We need a soft mount that carries a camera plate above the top plate of a racing quadcopter. Four of them share the load.

Both plates are 1.5 mm thick with 8 mm between their facing sides, and each has a 7 mm hole on the mount's axis. Together the four carry 55 to 95 g, depending on the customer's camera. The rotors shake the frame at about 176 Hz in the hover, and the plate should bounce at less than half of that. The mount must hold the plate in a tumble, yet go in and come out by hand without tools. It sees sun, frost and wet grass. Quantity is 8,000 a year.

To stay under 88 Hz with only 55 g aboard, the four mounts together must be softer than (2π × 88)² × 0.055 = 16,800 N/m, or 4.2 N/mm each. A solid plug this short would be too stiff, so I make a hollow ball in silicone of 30 Shore A, 13 mm across with a 1.2 mm wall. I estimate 3 N/mm, which puts the plate between 57 and 74 Hz; that needs a test.

Each end has a 7 mm neck, 1.5 mm long, that fills the plate's hole. Beyond it a 10 mm collar and a 12.2 mm flange hold the plate. They fold through the hole by hand because a 4.8 mm bore runs up the middle.

The bore is open at one end only. The mould's core pin leaves there, and the soft ball stretches off the pin's wider belly with a puff of air.

CAD program (CadQuery, mm):

```python
"""Damper. Thin-walled ball of silicone, 30 Shore A, with a groove for a plate at each end; origin at its middle."""

import cadquery as cq

PLATE_T = 1.5
BALL_H = 8
DAMPER_NECK, DAMPER_BALL, DAMPER_COLLAR, DAMPER_FLANGE = 7, 13, (10, 1.4), (12.2, 1.2)
DAMPER_RINGS, DAMPER_RING_H = (10.2, 11, 11.7), 0.6  # diameters of the steps at each end of the ball
DAMPER_BORE, DAMPER_WALL = 4.8, 1.2
DAMPER_BELLY = DAMPER_BALL - 2 * DAMPER_WALL

ball, plate = BALL_H / 2, BALL_H / 2 + PLATE_T
collar = plate + DAMPER_COLLAR[1]
end = collar + DAMPER_FLANGE[1]
rings = [(d / 2, ball - k * DAMPER_RING_H) for i, d in enumerate(DAMPER_RINGS) for k in (i, i + 1)][-2::-1]
button = [*rings, (DAMPER_NECK / 2, ball), (DAMPER_NECK / 2, plate), (DAMPER_COLLAR[0] / 2, plate),
          (DAMPER_COLLAR[0] / 2, collar), (DAMPER_FLANGE[0] / 2, collar), (DAMPER_FLANGE[0] / 2, end)]
damper = (
    cq.Workplane("XZ")
    .polyline([*button, (0, end), (0, collar), (DAMPER_BORE / 2, collar), (DAMPER_BORE / 2, ball - 1)])
    .threePointArc((DAMPER_BELLY / 2, 0), (DAMPER_BORE / 2, 1 - ball))
    .polyline([(DAMPER_BORE / 2, -end), *[(r, -z) for r, z in reversed(button)]], includeCurrent=True)
    .threePointArc((DAMPER_BALL / 2, 0), rings[0])
    .close()
    .revolve(360, (0, 0), (0, 1))
)

result = damper
```
